For looks, our toy airplane carries an unpowered propeller with a spinner on its nose. It should be big enough to read as the real engine's propeller, and spin in the airflow at 6 m/s.

It is pressed on a 1.5 mm steel pin, knurled near its end, which turns with it. Measured from the foam nose, the pin's tip is 8 mm ahead, and the bearing's front face, 3.6 mm across, is 1.7 mm ahead; keep a little gap to that. The foam is 7 mm wide at the nose and about 27 mm wide 10 mm further back. The axis runs 55 mm above the ground when the body is level.

This is the first thing to hit the grass, and often a child's hand, so no sharp tip, and blades that give way. Keep it light. We'll make 100,000 a year.

Blades that give way and come back mean PP, and spinner and blades are one moulding.

The diameter is 89 mm: it looks right for an engine, and leaves 10 mm to the ground with the body level. The two blades are up to 10.6 mm wide as seen from the front, 1.3 mm thick and thinner at the tips, with enough twist to turn in the airflow. Cut off square, their tips would have sharp corners, the trailing one only 0.2 mm thick, which would miss the brief. So both corners are rounded to 2 mm, as seen from the front.

The spinner is 8 mm across with a ball-shaped front, so there is no point to jab with. A solid one would sink as it cools and add mass, so it is cored from behind, which leaves walls of 1.0 to 1.1 mm round the bore and outside. The front ahead of the bore stays solid, though, 3.3 mm thick, and can still sink or hold a void. The mould should feed it right there, on its 1.2 mm flat, and leave no stub standing. The bore, 1.48 mm and 5.5 mm deep, presses on the knurled pin. A 3.4 mm collar faces the bearing 0.8 mm away, so only this small ring can rub.

The part in build123d (millimetres):

```python
"""Nose propeller: z points forward from the collar's rear face, which lies 2.5 mm ahead of the foam nose."""

import math
from build123d import *

SIDES = (1, -1)  # leading edge, trailing edge
BLADE_EDGE = 0.2
BLADE_FOIL = [(0.04, 0.38, -0.2), (0.15, 0.69, -0.22), (0.38, 0.8, -0.2), (0.65, 0.74, -0.19), (0.85, 0.48, -0.18)]
NOSE_BLADE = [(3.1, 3, 1.8), (6, 5, 2.3), (10, 8.2, 3.1), (16, 10.6, 3.5), (23, 9.8, 2.7), (31, 7.8, 1.6), (39, 5.6, 0.8), (44.5, 4.2, 0.4)]
NOSE_BLADE_T, NOSE_BLADE_TIP, NOSE_BLADE_UP = 1.3, (0.85, 0.7), 3.7
TIP_R = 2  # of the corners of the blades' tips, as seen from the front
SPINNER_D = 8
SPINNER_L = 8.8
COLLAR_D = 3.4
COLLAR_L = 1.4
PIN_GRIP = 5.5
PIN_BORE = 1.48


def blade(rows, crest, tip, up, hand):
    """A twisted blade along +x: a round nose, a flat face, and an arched back that runs out to a thin edge. With hand 1 it leads at +y."""
    sections = []
    for (radius, chord, rise), share in zip(rows, [1] * (len(rows) - len(tip)) + list(tip)):
        lead, trail = (Vector(radius, way * hand * chord / 2, up + way * rise / 2) for way in SIDES)
        high, thick = Vector(0, 0, math.hypot(1, rise / chord)), share * crest
        back, face = ([lead + (trail - lead) * row[0] + high * thick * row[k] for row in BLADE_FOIL] + [trail + high * way * BLADE_EDGE / 2]
                      for k, way in ((1, 1), (2, -1)))
        steps = [0, *(math.sqrt(row[0]) for row in BLADE_FOIL), 1]
        skins = [Edge.make_spline([lead, *skin], [high * thick * nose, (skin[-1] - skin[-2]) / (1 - steps[-2])], parameters=steps, scale=False)
                 for skin, nose in ((back, 1.8), (face, -1.2))]
        sections.append(Wire([skins[0], Edge.make_line(back[-1], face[-1]), skins[1]]))
    return Solid.make_loft(sections)


radius = SPINNER_D / 2
with BuildPart() as rotor:
    with BuildSketch(Plane.XZ):
        with BuildLine():
            Polyline((0, SPINNER_L), (0, 0), (COLLAR_D / 2, 0), (COLLAR_D / 2 + 0.05, COLLAR_L), (radius, COLLAR_L), (radius, SPINNER_L - radius + 0.4))
            RadiusArc((radius, SPINNER_L - radius + 0.4), (0.6, SPINNER_L), 0.3 - radius)
            Line((0.6, SPINNER_L), (0, SPINNER_L))
        make_face()
    revolve(axis=Axis.Z)
    with PolarLocations(0, 2):
        add(blade(NOSE_BLADE, NOSE_BLADE_T, NOSE_BLADE_TIP, NOSE_BLADE_UP, 1))
    tip, half = NOSE_BLADE[-1][0] - 0.05, NOSE_BLADE[-1][1] / 2
    with BuildSketch(Plane.XY.offset(-1)) as outline:  # rounds the corners of both tips, and stays clear of all else
        Polygon((tip, half), (0, 9.5), (-tip, half), (-tip, -half), (0, -9.5), (tip, -half), align=None)
        fillet(outline.vertices(), TIP_R)
    extrude(amount=SPINNER_L + 2, mode=Mode.INTERSECT)
    with BuildSketch(Plane.XZ):  # the spinner is cored out from behind
        inner, outer = COLLAR_D / 2 + 0.05, radius - 1.1
        Polygon((inner, COLLAR_L), (outer, COLLAR_L), (outer - 0.05, PIN_GRIP - 0.3), (inner + 0.05, PIN_GRIP - 0.3), align=None)
    revolve(axis=Axis.Z, mode=Mode.SUBTRACT)
    Hole(PIN_BORE / 2, PIN_GRIP)
    chamfer(rotor.faces().sort_by(Axis.Z)[0].inner_wires()[0].edges(), 0.3)

result = rotor.part
```
